Tools bolt to this last turning piece of the welding robot. Datum: the front face of the hollow spindle behind it, distances toward the tool.

**Spindle:** 50 mm bore, six M4 threads, 10 mm deep, on a 60 mm circle.
**Bearing:** the inner ring, 70 mm bore and 82.6 mm outside, ends at 3 mm and must be clamped from the front.
**Seal:** a lip for an 85 mm shaft runs at 10 mm. The seal is slid on from the tool's side.
**Bearing cap:** it holds the seal, stands still and ends at 18 mm. Its front bears the fixed zero mark.
**Tool face, at 25 mm:** 80 mm f7 pilot, 4 mm long; six M4 threads on a 68 mm circle; a 4 mm dowel at 35 mm radius, 15° from one of them. A 48 mm tube passes through the middle.

Allow for 20 N·m of twist and 92 N·m of tilt. Zero must be visible from outside. 300 a year.

Small threads that are used again and again, and a seal's track, call for steel: 42CrMo4, turned from hollow bar with a 50 mm bore.

At the back a 69.96 mm spigot centres in the bearing ring. It stops 0.1 mm short of the spindle, so the screws clamp the ring and not the spindle's face. The 80 mm shoulder in front presses on the ring.

The 85 mm track runs from 5 to 15 mm, induction-hardened and ground. From there a cone falls to the 80 mm pilot, and the seal slides up it without harm.

The six screws into the spindle sit in counterbores 8 mm deep, turned 30° from the tool's threads so that both circles fit. Tilt loads the worst of them with 4 × 92 / (6 × 0.06) = 1.0 kN.

All holes are cut from the tool face in one set-up. A 1.5 mm notch in the rim shows zero.

The part in OpenSCAD (millimetres):

```openscad
// Tool flange. z runs toward the tool; the spindle's front face, from which the brief measures, is at z = 90.

$fn = 96;

FLANGE_X = 115;
SLIP = 0.04;
EDGE = 0.4;
NIP = 0.1;
DOWEL = 4;
SCREW = 4;
PITCH = 0.7;
CLEAR = 4.5;
SINK = 8;
CAP_FRONT = 108;
J6_BEARING_X = 80;
J6_BEARING = [70, 100, 13];
SPINDLE_FRONT = 90;
HOLLOW = 50;
SPINDLE_TAPS_D = 60;
FLANGE_D = 80;  // tool face: 80 f7 pilot, 6 x M4 on 68, one dowel
FLANGE_TAPS_D = 68;

BEARING_FRONT = J6_BEARING_X + J6_BEARING[2];
// Diameter, from, to
FLANGE_TRACK = [85, BEARING_FRONT + 2, CAP_FRONT - 3];  // of the lip seal; a cone leads up to it from the pilot
FLANGE_SPIGOT = [J6_BEARING[0] - SLIP, SPINDLE_FRONT + NIP, BEARING_FRONT];
FLANGE_PILOT = [FLANGE_D - SLIP, FLANGE_X - 4, FLANGE_X];
J6_MARK = 1.5;  // width of the zero marks on flange and bearing cap


// Revolves (radius, height) corners about z.
module turned(profile) {
    rotate_extrude() polygon(profile);
}

// Places a tool on the tool face, at a radius and an angle.
module seat(r, angle) {
    rotate([0, 0, angle]) translate([r, 0, FLANGE_X]) children();
}

// Threads are plain, at the major diameter.
module tap(size, depth) {
    r = (size - PITCH) / 2;
    deep = depth + 2 * PITCH;
    turned([
        [0, 1], [size / 2, 1], [size / 2, -depth],
        [r, -depth], [r, -deep], [0, -deep - r * tan(20)]
    ]);
}

module ream(size, depth) {
    r = size / 2;
    turned([[0, 1], [r, 1], [r, -depth], [0, -depth - r * tan(30)]]);
}

module clearance(depth, sink) {
    turned([
        [0, 1], [SINK / 2, 1], [SINK / 2, -sink],
        [CLEAR / 2, -sink], [CLEAR / 2, -depth], [0, -depth]
    ]);
}

module flange_body() {
    spigot = FLANGE_SPIGOT[0] / 2;
    shoulder = FLANGE_D / 2;
    track = FLANGE_TRACK[0] / 2;
    pilot = FLANGE_PILOT[0] / 2;
    bore = HOLLOW / 2;
    back = FLANGE_SPIGOT[1];

    turned([
        // outside, every edge broken
        [spigot - EDGE, back], [spigot, back + EDGE],
        [spigot, BEARING_FRONT],
        [shoulder - EDGE, BEARING_FRONT], [shoulder, BEARING_FRONT + EDGE],
        [shoulder, FLANGE_TRACK[1]],
        [track - EDGE, FLANGE_TRACK[1]], [track, FLANGE_TRACK[1] + EDGE],
        [track, FLANGE_TRACK[2]],
        [pilot, FLANGE_PILOT[1]],
        [pilot, FLANGE_X - EDGE], [pilot - EDGE, FLANGE_X],
        // inside
        [bore + EDGE, FLANGE_X], [bore, FLANGE_X - EDGE],
        [bore, back + EDGE], [bore + EDGE, back]
    ], $fn = 288);
}

module flange_mark() {
    translate([0, -FLANGE_D / 2, CAP_FRONT + 1])
        linear_extrude(FLANGE_X - CAP_FRONT)
            hull()
                for (y = [0, -4]) translate([0, y]) circle(d = J6_MARK);
}

difference() {
    flange_body();

    for (k = [0 : 5]) {
        seat(SPINDLE_TAPS_D / 2, 60 * k) clearance(FLANGE_X - SPINDLE_FRONT, 8);
        seat(FLANGE_TAPS_D / 2, 30 + 60 * k) tap(SCREW, 10);
    }
    seat(35, 15) ream(DOWEL, 6);

    flange_mark();
}
```
